Close the front end of a jack's hydraulic unit: clamp the oil reservoir over the cylinder, seal it, and guide and seal the 39.92 mm ram rod.

Datum is the cylinder's front end. The cylinder is threaded M64 × 2 for 18 mm back from there, and has two flats 60 mm apart through the thread, by which the space ahead of the piston breathes into the reservoir. The reservoir is 100 mm outside; its end face lies 5.5 mm behind the datum and has a seat bored to 94 mm for at least 12 mm. With the ram in, the next part on the rod comes to 27.5 mm ahead of the datum.

The reservoir is at about air pressure. The piston may touch this part at full stroke, after a bypass has relieved it. The rod must slide with little drag, since light springs return it. 2,000 a year.

One turned piece of C45 does the clamping, sealing and guiding, so the rod's guide is true to the cylinder's thread. The outside is painted.

The 99 mm flange seats on the reservoir's end. Behind it a 93.6 mm spigot, 12 mm long, enters the bored seat with an O-ring in its groove. The cylinder's end stays 0.5 mm off the floor inside, so tightening clamps the reservoir and nothing else. A 4 mm relief at the thread's end joins the space ahead of the piston to the cylinder's flats.

The rod passes a 40.5 mm bore and never touches it: a bought guide ring, 40 × 45 mm, sits in a groove 9.7 mm wide. Ahead of it an O-ring is squeezed only lightly, which seals against air pressure with little drag.

A 70 mm hexagon, 14 mm long, takes the spanner. The front face comes 22.5 mm ahead of the cylinder's end, 5 short of the next part.

The part in CadQuery (millimetres):

```python
"""Top nut.

z = 0 is the floor inside, and z runs back toward the reservoir; the cylinder's front end lies at z = 0.5.
"""

import math

import cadquery as cq

SPIGOT_L = 12
ROD_D = 40
GUIDE_T = 2.5
GUIDE_W = 9.7
NUT_GUIDE_Z = -12.7
ROD_SEAL_Z = -17.5
CYLINDER_M = 64
NUT_L, NUT_AF, NUT_HEX, NUT_SOCKET, NUT_FLANGE = 22, 70, 14, 18, 6
TANK_D = 100
TANK_SEAT = 94


def rod(d, z0, z1, bore=0):
    """A round step, or a ring, along z."""
    section = cq.Workplane("XY", origin=(0, 0, z0)).circle(d / 2)
    if bore:
        section = section.circle(bore / 2)
    return section.extrude(z1 - z0)


def groove(root, z0, z1):
    return rod(root + 30, z0, z1, root)


def hexagon(af, z0, z1):
    return cq.Workplane("XY", origin=(0, 0, z0)).polygon(6, af / math.cos(math.pi / 6)).extrude(z1 - z0)


def tank_spigot(z):
    """A spigot for the reservoir, from z, with the groove of its O-ring."""
    return rod(TANK_SEAT - 0.4, z, z + SPIGOT_L).cut(groove(TANK_SEAT - 4.8, z + 4, z + 8))


nut = (
    hexagon(NUT_AF, -NUT_L, NUT_HEX - NUT_L)
    .union(rod(TANK_D - 1, NUT_HEX - NUT_L, NUT_FLANGE))
    .union(tank_spigot(NUT_FLANGE))
    .cut(rod(CYLINDER_M, 0, NUT_SOCKET))
    .cut(rod(CYLINDER_M + 1, 0, 4))
    .cut(rod(ROD_D + 0.5, -NUT_L, 0))
    .cut(rod(ROD_D + 2 * GUIDE_T, NUT_GUIDE_Z, NUT_GUIDE_Z + GUIDE_W))  # the rod's guide ring
    .cut(rod(ROD_D + 5.1, ROD_SEAL_Z - 2, ROD_SEAL_Z + 2))  # and its O-ring, lightly squeezed for little drag
)
nut = nut.faces(">Z").edges(cq.selectors.RadiusNthSelector(-1)).chamfer(1.5)

result = nut
```
